Two posts hold the centre plates of a small aircraft apart at its tail, 30 mm from each other. This job is for that post.

The plates' facing sides are 20 mm apart. An M3 screw comes through each plate on the post's axis and reaches 6 mm into the gap. A printed bumper slides over both posts before the second plate goes on. Its sleeves are 8 mm outside, nearly as long as the gap, and need at least 1.2 mm of wall.

A knock on the bumper puts 50 N sideways on each post, spread along its length. Mass counts, and the craft flies outdoors over wet grass. We need 600 a year.

The gap sets the length at 20 mm and the sleeve caps the diameter. At 5 mm the post leaves 1 mm of metal round an M3 thread, and the sleeve keeps more than its 1.2 mm wall with running play.

It is turned from 7075 bar, tapped at both ends and anodised against damp. Each bore is 8.5 mm deep with at least 7 mm of full thread, which leaves 1.5 mm for the tap's lead. So a screw that reaches in 6 mm can't bottom, and 3 mm stays solid in the middle, less the drill's points.

Taken as 50 N at mid-length between clamped ends, the bending moment is 50 x 20 / 8 = 125 N mm. On the tapped section that is about 12 MPa, far below what the alloy takes. Chamfers of 0.3 mm lead the sleeves on.

The part in CadQuery (millimetres):

```python
"""Standoff."""

import cadquery as cq

BAY_H = 20
STANDOFF_D = 5
ROD_BORE, ROD_CHAMFER = {2: 6, 3: 8.5}, {2: 0.15, 3: 0.3}  # by thread


def tapped_rod(d, length, thread, bore):
    return (
        cq.Workplane("XY")
        .circle(d / 2)
        .extrude(length)
        .edges("%CIRCLE")
        .chamfer(ROD_CHAMFER[thread])
        .faces(">Z")
        .workplane(origin=(0, 0, length))
        .hole(thread, bore)
        .faces("<Z")
        .workplane(origin=(0, 0, 0))
        .hole(thread, bore)
    )


def make_standoff():
    return tapped_rod(STANDOFF_D, BAY_H, 3, ROD_BORE[3])


result = make_standoff()
```
